- Job: carries a front wheel's brake and keeps its body from turning.
- Datum: the wheel's stub axle, 17 mm in diameter, at the shoulder where it leaves the steering knuckle.
- The axle nut clamps everything between that shoulder and the wheel bearing's inner ring, 5 mm further out. A shim can fill what is left.
- Brake: 112 mm across, 0.7 kg, three M5 threads on a 100 mm circle, one of them straight below the axle.
- A steel tongue of the steering arm stands out of the shoulder above the axle: 12 mm wide, from 15 to 21 mm above the axle's middle, 3 mm long.
- The wheel rim's inside has a radius of 90 mm.
- Load: 12 N m of brake torque, both ways.
- Water and road salt.
- 100 a year.

Clamping friction alone is a poor guard against 12 N m that reverses, so the tongue takes the torque. Its middle lies 18 mm from the axle, which makes 12 / 0.018 = 670 N. On 6 × 3 mm of window edge that is 37 MPa, easy for S355.

The plate is 3 mm thick, as long as the tongue, and leaves 2 mm for a shim. The window is 12.2 mm wide, which leaves 0.2 mm of free play at the tongue's upper edge, 21 mm from the axle. The bore is 17.25 mm, which leaves 0.25 mm on the axle. The axle takes the counterforce to the tongue's, so both plays add up: where the clamping slips, the brake's rim turns by (0.2 + 0.25) × 56 / 21 = 1.2 mm when the torque reverses.

A 56 mm disc surrounds bore and window and leaves about 6 mm of steel above and below the window. Three arms, 16 mm wide, reach out to the brake's screws, which carry 80 N each. The space between the arms would carry nothing.

It is a flat part, so it is laser-cut, then tumbled and zinc plated against salt.

The part in build123d (millimetres):

```python
"""Brake plate."""

from functools import cache
from math import cos, radians, sin
from build123d import *

CLEAR = {2: 2.4, 3: 3.4, 4: 4.5, 5: 5.5, 6: 6.6, 8: 9}  # ISO 273 clearance holes
BEARINGS = {"626": (6, 19, 6, 10.2), "6004": (20, 42, 12, 27), "6008": (40, 68, 15, 49), "6203": (17, 40, 12, 24.4)}  # bore, outside, width, inner ring
TAB_PLAY = 0.2
KNUCKLE_FLAT = 15
STEER_ARM_T = 6
BRAKE_PCD = 100
BRAKE_PLATE_T = 3
BRAKE_TONGUE = 12
X, Y, Z = Vector(1, 0, 0), Vector(0, 1, 0), Vector(0, 0, 1)
ADD = Mode.ADD
CUT = Mode.SUBTRACT
STANDING = (Align.CENTER, Align.CENTER, Align.MIN)


def at(origin, z=Z, x=None):
    """A place with its own z and x directions."""
    z = Vector(z).normalized()
    x = Vector(x) if x is not None else (X if abs(z.X) < 0.9 else Y)
    return Plane(origin=origin, z_dir=z, x_dir=x - z * x.dot(z)).location


def polar(r, angle):
    return r * cos(radians(angle)), r * sin(radians(angle))


def circle_of(d, count, start=0):
    return [polar(d / 2, start + k * 360 / count) for k in range(count)]


def on(z, points):
    return [(x, y, z) for x, y, *_ in points]


def outline(points, radius=0, plane=Plane.XY):
    """A polygon with rounded corners; a third number in a point is that corner's radius."""
    if sum(a[0] * b[1] - a[1] * b[0] for a, b in zip(points, [*points[1:], points[0]])) < 0:
        points = points[::-1]
    with BuildSketch(plane) as sketch:
        Polygon(*[p[:2] for p in points], align=None)
        for p in points:
            if r := p[2] if len(p) > 2 else radius:
                fillet(sketch.vertices().sort_by_distance((*p[:2], 0))[0], r)
    return sketch.sketch


def rectangle(x0, x1, y0, y1):
    return [(x0, y0), (x1, y0), (x1, y1), (x0, y1)]


def prism(points, z0, z1, radius=0, plane=Plane.XY, mode=ADD):
    extrude(outline(points, radius, plane.offset(z0)), z1 - z0, dir=plane.z_dir, mode=mode)


def block(x0, x1, y0, y1, z0, z1, radius=0, mode=ADD):
    prism(rectangle(x0, x1, y0, y1), z0, z1, radius, mode=mode)


def rods(d, length, starts, along=Z, mode=ADD):
    with Locations(*[at(p, along) for p in starts]):
        Cylinder(d / 2, length, align=STANDING, mode=mode)


def holes(d, depth, starts, along=-Z):
    rods(d, depth, starts, along, CUT)


BRAKE_SCREWS = circle_of(BRAKE_PCD, 3, 30)


@cache
def make_brake_plate():
    """Carries the front brake. The axle nut clamps it against the knuckle's shoulder; the window takes the steering arm's tongue, 670 N at 12 N m."""
    half = (BRAKE_TONGUE + TAB_PLAY) / 2
    with BuildPart() as plate:
        with BuildSketch():
            Circle(28)
            for point in BRAKE_SCREWS:
                SlotCenterPoint(Vector(point) / 2, point, 16)
        extrude(amount=BRAKE_PLATE_T)
        holes(BEARINGS["6203"][0] + 0.25, BRAKE_PLATE_T, [(0, 0, BRAKE_PLATE_T)])
        holes(CLEAR[5], BRAKE_PLATE_T, on(BRAKE_PLATE_T, BRAKE_SCREWS))
        block(-half, half, KNUCKLE_FLAT - 2 * TAB_PLAY, KNUCKLE_FLAT + STEER_ARM_T + 2 * TAB_PLAY, 0, BRAKE_PLATE_T, mode=CUT)
    return plate.part


result = make_brake_plate()
```
